We need a screw terminal that brings mains wires and fuse tags onto the power board of a rack transfer switch. Each unit has ten, so 40,000 a year.

Take the middle of the footprint on the board's top as datum. The board is 1.6 mm thick and has four 3 mm plated holes at x ±6.25, y ±3.75 mm, for soldering. From above comes an M4 x 8 screw with a 1 mm washer, 9 mm across. It clamps a ring lug 0.8 mm thick, a fuse tag 0.8 mm thick and 11.1 mm wide, or both. It is tightened to 1.2 N m by hand, and its tip must stay clear of the board.

The current is up to 32 A at 230 V, continuously, in room air up to 45 °C. The nearest terminal of the same potential is 17 mm away in x or 18 mm in y; the nearest of another potential is 21.25 mm away in x.

Forty thousand a year suits a strip die, so this is a bridge stamped from 1.5 mm brass and tinned for soldering. It is 14 x 12 mm on top and leaves 7.25 mm of air to the nearest terminal of another potential.

The sheet alone would hold about two turns of an M4 thread. A collar drawn downward makes the thread 3 mm long. At 1.2 N m the screw pulls with about 1.2 / (0.2 x 0.004) = 1,500 N, and the thread shears at 1,500 / (π x 4 x 3 x 0.75) = 53 MPa.

The top stands 10 mm above the board. With one lug the screw reaches 6.2 mm below it, so 3.8 mm stays free under the tip.

Four legs of 2.3 x 1.5 mm carry 32 / 13.8 = 2.3 A/mm2 and share the tightening torque, about 41 N each at 7.3 mm from the screw. They reach 1.6 mm through the board for the solder, and their tips are narrowed to find the holes.

CAD program (FreeCAD, mm):

```python
"""Board terminal."""

import FreeCAD as App
import Part
from FreeCAD import Vector

M4 = 4
TERMINAL = (14, 12)
TERMINAL_HIGH = 10
TERMINAL_SHEET, TERMINAL_BEND, TERMINAL_COLLAR = 1.5, 1.2, 1.5
LEG = 2.3
LEG_BELOW = 3.2
LEG_LEAD = 0.5


def both(half, middle=0):
    return middle - half, middle + half


def rounded(wide, high, radius):
    """A block as deep as the terminal, with its two upper edges along y rounded."""
    block = Part.makeBox(wide, TERMINAL[1], high, Vector(-wide / 2, -TERMINAL[1] / 2, 0))
    edges = [e for e in block.Edges
             if abs(e.CenterOfMass.z - high) < 1e-6 and abs(abs(e.CenterOfMass.x) - wide / 2) < 1e-6]
    return block.makeFillet(radius, edges)


def pointed(wide, middle, span, lead, x):
    """A flat leg or tab from its root down to its tip, which has a lead-in."""
    (left, right), (root, tip) = both(wide / 2, middle), span
    points = [(left, root), (left, tip + lead), (left + lead, tip), (right - lead, tip), (right, tip + lead), (right, root), (left, root)]
    return Part.Face(Part.makePolygon([Vector(x, y, z) for y, z in points]))


TERMINAL_PITCH = (TERMINAL[0] - TERMINAL_SHEET, 7.5)
TERMINAL_LEGS = [(x, y) for x in both(TERMINAL_PITCH[0] / 2) for y in both(TERMINAL_PITCH[1] / 2)]

# bent sheet
outside = rounded(TERMINAL[0], TERMINAL_HIGH, TERMINAL_BEND + TERMINAL_SHEET)
inside = rounded(TERMINAL[0] - 2 * TERMINAL_SHEET, TERMINAL_HIGH - TERMINAL_SHEET, TERMINAL_BEND)
terminal = outside.cut(inside)

legs = [pointed(LEG, y, (0, -LEG_BELOW), LEG_LEAD, x - TERMINAL_SHEET / 2).extrude(Vector(TERMINAL_SHEET, 0, 0))
        for x, y in TERMINAL_LEGS]

# drawn collar, tapped M4: 1.2 N m shears its thread with 53 MPa
collar = Part.makeCylinder((M4 + TERMINAL_SHEET) / 2, TERMINAL_SHEET + TERMINAL_COLLAR,
                           Vector(0, 0, TERMINAL_HIGH - TERMINAL_SHEET - TERMINAL_COLLAR))

terminal = terminal.multiFuse(legs + [collar]).removeSplitter()
terminal = terminal.cut(Part.makeCylinder(M4 / 2, TERMINAL_HIGH))

result = terminal.removeSplitter()
Part.show(result)
```
